This upright frame carries a wafer cassette's table high above its guides. Datum: middle, back face, foot; mm.
- Back: four guide blocks, M3 threads on 20 squares centred at x ±77.5, 20 and 100 up; nut bracket, M4 threads at x ±15, 91 and 107 up.
- Top, 470 up: table support, with 4 mm dowels at x ±78 and M5 screws at x ±69 and ±87, all 7.5 forward.
- Front: two stiffening ribs at x ±77.5, M4 threads every 95 from 60 up.
- Side edges: sensor flags, M4, 73 and 97 up.
- Foot: bumpers at x ±60.

At the lowest point a belt 32 wide crosses 6 to 15 up, and a fixed liner stands 18 forward. Leads cross just under the top, out to x ±45. A thin sheet will close any opening.

The cassette weighs 30 N, 60 N set down hard, 45 behind the back face. Level: 0.2 over 200. A stalled drive pushes 530 N. Keep it light. 150 yearly.

Stiffness for little weight is the task. The frame is one plate of aluminium 6061-T6, 190 × 470 × 15 mm, milled and hard-anodised. The face on the guide blocks and the top edge are cut in one set-up, so the table starts square to its travel.

A window of 125 × 255 mm takes out 1.3 kg and leaves two uprights 32.5 mm wide. On these alone the table would nod by 30 × 52.5 × 255 / (69,000 × 18,300) × 200 = 0.06 mm over 200 mm. The ribs reduce that further.

A notch in the foot, 54 × 25 mm, clears the belt by about 10 mm at the lowest point. One in the top, 123 × 33 mm, lets the leads through.

The liner is only 3 mm from the front face, so the screws of blocks and nut bracket are sunk. The 15 mm thickness takes their heads, and leaves 5 mm on each side of the M5 threads in the top edge.

CAD program (CadQuery, mm):

```python
"""Lift frame. x = 0 is the middle, y = 0 the front face (the back is at y = 15), z = 0 the foot.
The heights in the constants count from the machine's underside, with the lift at its top; frame_foot is taken off them."""

import math
import cadquery as cq

SIDES = (-1, 1)
PITCH = {3: 0.5, 4: 0.7, 5: 0.8, 6: 1, 8: 1.25}
CLEARANCE = {3: 3.4, 4: 4.5, 5: 5.5, 6: 6.6}
COUNTERBORE = {3: 6.5, 4: 8, 5: 10, 6: 11}
stroke, overtravel = 260, 3
sheet = 1.5
dowel_press = 0.02
base_t = 12
slot_w = 54
rail_x, block_holes = 77.5, 20
block_zs = (315, 395)
bumper_h = 20
nut_bracket_screw_x, nut_bracket_screw_zs = 15, (386, 402)
frame_w, frame_t, frame_top = 190, 15, 765
frame_foot = base_t + bumper_h + overtravel + stroke
frame_h = frame_top - frame_foot
window_w, window_z0, window_z1, window_r = 125, 437, 692, 10
top_notch_w, top_notch_z, top_notch_r = 123, 732, 12
foot_notch_h = 25  # clears the belt
spare_slot_x, spare_slot_w, spare_slot_z, spare_slot_l = 47.5, 10, 394, 26
spare_frame_m, spare_frame_holes = 3, [(-59, 407), (-59, 422), (-39, 396), (56, 396), (56, 406)]
frame_rib_screw_zs = range(355, 736, 95)
shield_x = 67.5
shield_zs = (432, 565, 698)
flag_screw_zs = (368, 392)
sub_plate_screw_xs = (69, 87)

block_pattern = [(u * block_holes / 2, v * block_holes / 2) for u in SIDES for v in SIDES]


def opening(width, z0, z1, radius):
    """A rounded cutter through the frame, centred on x = 0."""
    return (
        cq.Workplane("XZ")
        .center(0, (z0 + z1) / 2)
        .rect(width, z1 - z0)
        .extrude(-frame_t)
        .edges("|Y")
        .fillet(radius)
    )


def thread_depth(m, engaged):
    return math.ceil(engaged + 1.5 * PITCH[m])


def tap(body, face, points, m, engaged):
    """Blind tapped holes down from a face, drilled three pitches past their thread."""
    depth = thread_depth(m, engaged)
    body = body.copyWorkplane(face).pushPoints(points).hole(m, depth)
    return body.copyWorkplane(face).pushPoints(points).hole(round(m - PITCH[m], 1), depth + 3 * PITCH[m])


front = cq.Workplane("XZ")
back = cq.Workplane("ZX", origin=(0, frame_t, 0))  # its points are (z, x)
top = cq.Workplane("XY", origin=(0, frame_t / 2, frame_h))

# Plate with its window and notches
part = (
    cq.Workplane("XZ")
    .center(0, frame_h / 2)
    .rect(frame_w, frame_h)
    .extrude(-frame_t)
    .cut(opening(window_w, window_z0 - frame_foot, window_z1 - frame_foot, window_r))
    .cut(opening(top_notch_w, top_notch_z - frame_foot, frame_h + top_notch_r, top_notch_r))
    .cut(opening(slot_w, -window_r, foot_notch_h, window_r))
)

# Spare slots and holes
part = (
    part.copyWorkplane(front)
    .pushPoints([(s * spare_slot_x, spare_slot_z - frame_foot) for s in SIDES])
    .slot2D(spare_slot_l, spare_slot_w, 90)
    .cutBlind(-frame_t)
    .copyWorkplane(front)
    .pushPoints([(x, z - frame_foot) for x, z in spare_frame_holes])
    .hole(spare_frame_m)
)

# Guide block and nut bracket screws, sunk in the front
part = (
    part.copyWorkplane(front)
    .pushPoints([(s * (rail_x + u), z + v - frame_foot) for s in SIDES for z in block_zs for u, v in block_pattern])
    .cboreHole(CLEARANCE[3], COUNTERBORE[3], 4)
    .copyWorkplane(front)
    .pushPoints([(s * nut_bracket_screw_x, z - frame_foot) for s in SIDES for z in nut_bracket_screw_zs])
    .cboreHole(CLEARANCE[4], COUNTERBORE[4], 4.5)
)

# Frame rib screws, sunk in the back, and shield screw threads
part = (
    part.copyWorkplane(back)
    .pushPoints([(z - frame_foot, s * rail_x) for s in SIDES for z in frame_rib_screw_zs])
    .cboreHole(CLEARANCE[4], COUNTERBORE[4], 4.5)
    .copyWorkplane(back)
    .pushPoints([(z - frame_foot, s * shield_x) for s in SIDES for z in shield_zs])
    .hole(3)
)

# Sub-plate dowels and screws
part = (
    part.copyWorkplane(top)
    .pushPoints([(s * sum(sub_plate_screw_xs) / 2, 0) for s in SIDES])
    .hole(4 - dowel_press, 16 / 2 + 1)
)
part = tap(part, top, [(s * x, 0) for s in SIDES for x in sub_plate_screw_xs], 5, 16 - 6)

# Flag screws
for s in SIDES:
    side = cq.Workplane(cq.Plane(origin=(s * frame_w / 2, frame_t / 2, 0), xDir=(0, 0, 1), normal=(s, 0, 0)))
    part = tap(part, side, [(z - frame_foot, 0) for z in flag_screw_zs], 4, 8 - sheet)

result = part
```
